Two side members carry a narrow belt conveyor. Forty are needed a year. All positions are in millimetres from the drive axle, along the conveyor and up.

- The idler axle is at 2,100. Both shafts are 20 in diameter. The idler must move far enough to free one 25 mm belt link.
- Flange bearings have M10 bolts 45 to each side of the axle. At the drive axle one side takes a gear motor, with four M6 on a 65 circle, at 45 degrees to the conveyor's length.
- Cross bars and guide brackets sit at 370, 415, 455, 1,050, 1,250, 1,300, 1,490 and 1,970, each with M6 at -16 and +19.
- Supports at 280 and 1,145, and a joint plate at 1,690, have M6 at ±38 along and at the same heights.
- The belt runs between +52 and -52; its return run should be covered. Beams lie at -62.
- Load: 45 kg spread over the length, and 5 kg at the idler.

The far end overhangs the last support by about a metre, so the member needs height, and a flat plate on edge has it. Mine is 100 mm high, from -56 to +44 mm: it covers the return run, clears the beams by 6 mm and stays below the track.

At the last support the two plates carry about 151 N m, 104 from the conveyor's weight and 47 from the part. On 2·4,700 mm³ that is 16 MPa. The part's weight lowers the end by 49·955²·1,820/(3·200,000·500,000) = 0.27 mm. So 3 mm of stainless steel 304 is enough.

All holes lie in one plane, and laser cutting makes them with the outline, without a bend. Each plate has the holes for both motor and bearing, so one drawing serves both sides. At the idler the holes are slots with 14 mm of travel, which frees 28 mm of belt.

CAD program (FreeCAD, mm):

```python
"""Conveyor side: x runs along it, with the drive axle at x = -630 and the idler at 1470; y is up from the axles, and z goes through the sheet."""

import math
import FreeCAD as App
import Part
from FreeCAD import Vector

SHAFT_D = 20
CONVEYOR_T = 3
CONVEYOR_H = 100
CONVEYOR_Z = 1922
CONVEYOR_AXLES = (-630, 1470)
CONVEYOR_NOSE = 60
TAKE_UP = 14
CONVEYOR_BOTTOM = CONVEYOR_Z - 56
BRACKET_Y, TIE_BAR_Y, SUPPORT_Y, JOINT_PLATE_Y = (-260, 420, 1340), (-215, -175, 620, 670, 860), (-350, 515), 1060
SIDE_SCREW_Z = (-16, 19)
SUPPORT_SCREW = 38
FLANGE_BOLT = 45
WORM_CIRCLE = 65
CLEAR = {3: 3.4, 4: 4.5, 5: 5.5, 6: 6.6, 8: 9, 10: 11}
SIDES = (-1, 1)


def square(circle):
    """Four points at 45 degrees on a bolt circle."""
    return [(a * circle / math.sqrt(8), b * circle / math.sqrt(8)) for a in SIDES for b in SIDES]


def block(x, y, z):
    """A box between the given (from, to) on each axis."""
    return Part.makeBox(x[1] - x[0], y[1] - y[0], z[1] - z[0], Vector(x[0], y[0], z[0]))


def bore(places, d, depth):
    return [Part.makeCylinder(d / 2, depth, Vector(x, y, 0)) for x, y in places]


def slots(places, d, travel, depth):
    """Long holes along x."""
    r, t = d / 2, travel / 2
    outline = Part.Wire([
        Part.LineSegment(Vector(-t, -r, 0), Vector(t, -r, 0)).toShape(),
        Part.Arc(Vector(t, -r, 0), Vector(t + r, 0, 0), Vector(t, r, 0)).toShape(),
        Part.LineSegment(Vector(t, r, 0), Vector(-t, r, 0)).toShape(),
        Part.Arc(Vector(-t, r, 0), Vector(-t - r, 0, 0), Vector(-t, -r, 0)).toShape(),
    ])
    slot = Part.Face(outline).extrude(Vector(0, 0, depth))
    return [slot.translated(Vector(x, y, 0)) for x, y in places]


CONVEYOR_ROWS = [(y, z) for y in BRACKET_Y + TIE_BAR_Y for z in SIDE_SCREW_Z]
PLATE_BOLTS = [(s * SUPPORT_SCREW, z) for s in SIDES for z in SIDE_SCREW_Z]

low, (first, last) = CONVEYOR_BOTTOM - CONVEYOR_Z, CONVEYOR_AXLES
bolts = CONVEYOR_ROWS + [(y + a, b) for y in (*SUPPORT_Y, JOINT_PLATE_Y) for a, b in PLATE_BOLTS] + [(first + a, b) for a, b in square(WORM_CIRCLE)]

side = block((first - CONVEYOR_NOSE, last + CONVEYOR_NOSE + TAKE_UP / 2), (low, low + CONVEYOR_H), (0, CONVEYOR_T))
side = side.makeFillet(20, [e for e in side.Edges if e.BoundBox.ZLength > CONVEYOR_T / 2])

holes = bore(bolts, CLEAR[6], CONVEYOR_T)
for d, places in ((CLEAR[10], (-FLANGE_BOLT, FLANGE_BOLT)), (SHAFT_D + 12, (0,))):
    holes += bore([(first + x, 0) for x in places], d, CONVEYOR_T)
    holes += slots([(last + x, 0) for x in places], d, TAKE_UP, CONVEYOR_T)  # the idler's bearings take up more than a link

result = side.cut(holes)
Part.show(result)
```
